- On each finger of a hand prosthesis this piece gathers three things: the middle joint's eye, the lever pressed by the stub, and the post that carries both.
- Datum: the middle joint's pivot axis; distances rearward and upward.
- Joint: cheeks 4.7 mm apart, with a web that sweeps round the axis at a radius of 2.3. A bronze bush, 2.75 mm outside, carries the pivot; its flange is 3.4 across and 0.8 thick.
- Lever: a flat strip 5 wide and up to 1.2 thick, lying 2 above the axis. M1.4 screws come down at 12.8 and 7.8.
- Post: 2 thick, running across at 10.3 with its top edge 0.7 above the axis. Its end is 1.9 high.
- The post resists a twist of about 530 N mm.
- Sweat; 400 a year.

Everything here meets within 17 mm, so one milled block is simpler than a built-up joint. It is 4.6 mm wide, which leaves 0.1 mm between the cheeks. The eye has a 2 mm radius and clears the sweeping web by 0.3 mm.

The twist is the hard part. The post sits in a groove 1.9 mm deep and 2.1 mm wide, so the groove's flanks carry it together with the braze. Just behind the eye the body is only 1.8 mm thick, but it deepens to a 3.2 mm saddle round the groove. The two lever threads lie in the saddle's slopes, where there is depth for them. A third M1.4 hole sits 3 mm behind the axis as a spare.

I use 420: it machines soft and hardens together with the brazed post. The bush's bore is 2.85 mm, with room for movement in the quench, and a recess takes the flange. The groove is cut first, while the block still has square faces to grip.

The part in CadQuery (millimetres):

```python
"""Coupling. The origin lies 2.5 mm below the middle joint's pivot axis, midway across the width; x runs forward and z up."""

import math
import cadquery as cq


def tan(degrees):
    return math.tan(math.radians(degrees))


THREAD = 1.4
BUSH_SEAT = 2.8
BOND_PLAY = 0.05
LEAD_IN = 0.3
ROOT_R = 1.6
SIDE_PLAY = 0.1
POST_T = 2
KNUCKLE = (0, 2.5)
EYE = 2
CORE_GAP = 4.7
HUB_W = 3
CORE_TOP = KNUCKLE[1] + EYE
INNER_W = CORE_GAP - SIDE_PLAY
KNUCKLE_BUSH = (INNER_W, (INNER_W - HUB_W) / 2)  # length, flange
COUPLING_REAR, COUPLING_H, COUPLING_TIP, POST_X, BRAZE_PLAY = -15, 1.8, 1.2, -10.3, 0.1
SADDLE_H = 3.2
SADDLE_L = 3.6
POST_SEAT = 1.9
LEVER_SCREWS, SPARE_HOLE = (-12.8, -7.8), -3


def coupling_blank():
    under, bottom, saddle, slope = CORE_TOP - COUPLING_H, KNUCKLE[1] - EYE, CORE_TOP - SADDLE_H, 60
    chin, ramp = -EYE * tan(slope / 2), SADDLE_L / 2 + SADDLE_H - COUPLING_H
    eye_end = (
        KNUCKLE[0] - EYE * math.sin(math.radians(slope)),
        KNUCKLE[1] - EYE * math.cos(math.radians(slope)),
    )
    return (
        cq.Workplane("XZ", origin=(0, INNER_W / 2, 0))
        .moveTo(KNUCKLE[0], CORE_TOP)
        .threePointArc((KNUCKLE[0] + EYE, KNUCKLE[1]), eye_end)
        .lineTo(chin - (under - bottom) / tan(slope), under)
        .lineTo(POST_X + ramp, under)
        .lineTo(POST_X + SADDLE_L / 2, saddle)
        .lineTo(POST_X - SADDLE_L / 2, saddle)
        .lineTo(POST_X - ramp, under)
        .lineTo(COUPLING_REAR, CORE_TOP - COUPLING_TIP)
        .lineTo(COUPLING_REAR, CORE_TOP)
        .close()
        .extrude(INNER_W)
        .edges("|Y").filter(lambda e: abs(e.Center().z - under) < 1e-4).fillet(ROOT_R)
        .edges("|Y and <Z").fillet(0.5)
        .edges("|Y and <X").fillet(0.4)
    )


EYE_SEAT, COUPLING_BORE = 4.6, BUSH_SEAT + BOND_PLAY  # for the bush's flange; the bore has room for the quench

# the groove's flanks carry the post's bending and twist
groove = (
    cq.Workplane("XY")
    .box(POST_T + BRAZE_PLAY, 10, 10)
    .translate((POST_X, 0, CORE_TOP - SADDLE_H + POST_SEAT - 5))
)

coupling = (
    coupling_blank()
    .faces(">Y").edges().chamfer(LEAD_IN)
    .copyWorkplane(cq.Workplane("XZ", origin=(0, -INNER_W / 2, 0)))
    .pushPoints([KNUCKLE])
    .cboreHole(COUPLING_BORE, EYE_SEAT, KNUCKLE_BUSH[1])
    .copyWorkplane(cq.Workplane("XY", origin=(0, 0, CORE_TOP)))
    .pushPoints([(x, 0) for x in (*LEVER_SCREWS, SPARE_HOLE)])
    .hole(THREAD)
    .cut(groove)
)

result = coupling
```
